- Closes a flooded motor at its front, carries the shaft's front bearing and centres the gearbox that follows.
- Datum: the motor case's rim, on the axis; z toward the gearbox.
- Case: anodised aluminium, bore Ø40.05, rim Ø59, with six M3 threads on a Ø53 circle, first at 30°.
- Below: coils up to z −4.4, and the motor lead's resin neck up to z −3.5.
- Bearing: ceramic, 8 × 16 × 4, lower face at z −3. The shaft goes on through it at Ø8.
- Gearbox: a ring with a Ø42 bore, to be centred. Six Ø5 metal spacers on the screws' circle press on this part. The turning gears begin at z 3.6.
- Water must pass from motor to gearbox.
- Fresh water, outdoors. Quantity: eight a year.

This piece lines up three things: case, shaft and gear ring. It is turned from aluminium, with spigot and bearing seat in one chucking, and anodised. As the case is of the same metal, the two make no cell in the water.

- A 40 mm spigot goes 3 mm into the case and stops 0.5 mm above the lead's neck.
- A flange 59 mm across and 2 mm thick lies between rim and spacers, so the screws clamp it metal on metal.
- A second spigot, 41.96 mm across and 1 mm high, centres the ring. It ends 0.6 mm below the gears.
- The bearing goes in from below, bonded in a 16.02 mm seat against a lip with a 14 mm hole. The middle is 6 mm thick, so seat and lip both fit.
- Six 4 mm holes on a 28 mm circle let the water through, between the seat and the spigot's edge.

The model, in CadQuery:

```python
"""End bell. The motor case's rim, z 0 in the brief, lies at z = 42 (CASE_TOP) here."""

import cadquery as cq

M3_CLEAR = 3.4
EDGE = 0.3  # lead-in and edge break
FIT = 0.04  # play of spigots, off the shaft
SMALL_BEARING = (8, 16, 4)  # ISO 15, 618/8
RING_BOND = 0.02  # a ceramic ring would crack if pressed on or into metal: it takes a retaining compound that lets it be drawn again
SMALL_SEAT = SMALL_BEARING[1] + RING_BOND
SMALL_LIP = 14
STATOR_D = 40
FLANGE_D = 59
SPIGOT_D = 42
CASE_TOP = 42
FLOODS = 6
FLOOD_D = 4
BELL_FLOOD_R = 14
BELL_Z = 39
RING_Z = 44
SPIGOT_H = 1
BOLT_R, BOLT_ANGLE = 26.5, 30


def turned(steps):
    """Solid turned about z from the (diameter, z) corners of its half section."""
    return cq.Workplane("XZ").polyline([(d / 2, z) for d, z in steps]).close().revolve(360, (0, 0, 0), (0, 1, 0))


def rising(d, z, inside=False):
    """The broken corner where a diameter starts at the face z."""
    step = 2 * EDGE if inside else -2 * EDGE
    return [(d + step, z), (d, z + EDGE)]


def ending(d, z, inside=False):
    """The broken corner where a diameter ends at the face z."""
    step = 2 * EDGE if inside else -2 * EDGE
    return [(d, z - EDGE), (d + step, z)]


def straight(d, z0, z1):
    return [(d, z0), (d, z1)]


SPIGOT = SPIGOT_D - FIT
BELL_TOP = RING_Z + SPIGOT_H
FRONT_BEARING_TOP = BELL_Z + SMALL_BEARING[2]
BELL_OUTSIDE = [*rising(STATOR_D, BELL_Z), (STATOR_D, CASE_TOP), *rising(FLANGE_D, CASE_TOP), *ending(FLANGE_D, RING_Z), (SPIGOT, RING_Z), *ending(SPIGOT, BELL_TOP)]
BELL_INSIDE = [*rising(SMALL_SEAT, BELL_Z, True), (SMALL_SEAT, FRONT_BEARING_TOP), *straight(SMALL_LIP, FRONT_BEARING_TOP, BELL_TOP)]

result = (
    turned(BELL_OUTSIDE + BELL_INSIDE[::-1])
    .faces(">Z")
    .workplane(origin=(0, 0, BELL_TOP))
    .polarArray(BOLT_R, BOLT_ANGLE, 360, 6)
    .hole(M3_CLEAR)
    .faces(">Z")
    .workplane(origin=(0, 0, BELL_TOP))
    .polarArray(BELL_FLOOD_R, 0, 360, FLOODS)
    .hole(FLOOD_D)
)
```
